The moving rod of a forklift's tilt cylinder, between its piston and the eye on the mast. Lengths are from the inner end face.

- Piston: a 30 mm socket, 12 mm deep, with an O-ring in it. An M16 bolt of grade 12.9 passes through a 17 mm hole, reaches 29 mm into the rod and clamps with 94 kN.
- Gland: bush and seals for 30 mm f7. They run on the rod between 12 and 227 mm.
- Eye: S355, joined for good at 298 mm. It has an 8 mm centring hole, 8.5 mm deep.
- Push 69.3 kN with the pins up to 598 mm apart; pull 56.5 kN.
- Mud, grit and washing on the exposed length.
- 2,000 a year. The shop has no ready-finished shafting.

The eye is welded on, so the rod is S355. It is turned from bar, ground to 29.92 mm, hard chromed 25 µm thick and polished, which gives 29.97 mm, within f7. Chrome resists the grit and gives the seals a smooth surface.

If all 598 mm were bare rod, it would buckle at about 180 kN, 2.6 times the push. This is by Johnson's formula, as the rod is too stocky for Euler's.

The inner end is tapped M16 for 38 mm, in a hole drilled 45 mm deep. Its 20° lead-in, which the seals and O-ring slide over, is only 2 mm long, to keep the end face wide. That face is the weak spot: 409 mm² round the bolt hole carries 230 MPa from the bolt and up to 399 MPa at full push. S355 bar of this thickness yields at 345, so the face will bed in, and the clamping that remains has to be tested.

At the other end a 7.9 mm pilot, 8 mm long, centres the eye for welding.

CAD program (OpenSCAD, mm):

```openscad
// Rod.

$fn = 96;

CENTRES = 442;  // pin to pin, closed
EDGE = 0.5;  // broken edges
LEAD_ANGLE = 20;
LEAD_SLOPE = tan(LEAD_ANGLE);
BARREL_X = 35;
SPIGOT_L = 20;
PISTON_L = 53;
HUB_L = 12;
ROD_GROUND_D = 29.92;
ROD_LEAD_L = 2;  // a short lead-in leaves the piston a wide seat
BOLT_D = 16;
BOLT_PITCH = 2;
ROD_TAP_L = 38;
ROD_DRILL_L = 45;
PILOT_HOLE = 8;  // centres the eye for welding
PILOT_PLAY = 0.1;
PILOT_L = 8;
NECK_END = 48;
PISTON_X = BARREL_X + SPIGOT_L;
ROD_X = PISTON_X + PISTON_L - HUB_L;
ROD_L = CENTRES - NECK_END - ROD_X;

core = BOLT_D - BOLT_PITCH;
pilot = PILOT_HOLE - PILOT_PLAY;
eps = 0.01;

// ground rod with its lead-in
module ground_rod() {
    rotate_extrude()
        polygon([
            [0, 0],
            [ROD_GROUND_D / 2 - ROD_LEAD_L * LEAD_SLOPE, 0],
            [ROD_GROUND_D / 2, ROD_LEAD_L],
            [ROD_GROUND_D / 2, ROD_L],
            [0, ROD_L]
        ]);
}

// pilot for the eye
module eye_pilot() {
    translate([0, 0, ROD_L])
        rotate_extrude()
            polygon([
                [0, -eps],
                [pilot / 2, -eps],
                [pilot / 2, PILOT_L - EDGE],
                [pilot / 2 - EDGE, PILOT_L],
                [0, PILOT_L]
            ]);
}

// tapped hole for the piston bolt
module bolt_hole() {
    translate([0, 0, -eps]) {
        cylinder(d = core, h = ROD_DRILL_L + eps);
        cylinder(d = BOLT_D, h = ROD_TAP_L + eps);
    }
}

difference() {
    union() {
        ground_rod();
        eye_pilot();
    }
    bolt_hole();
}
```
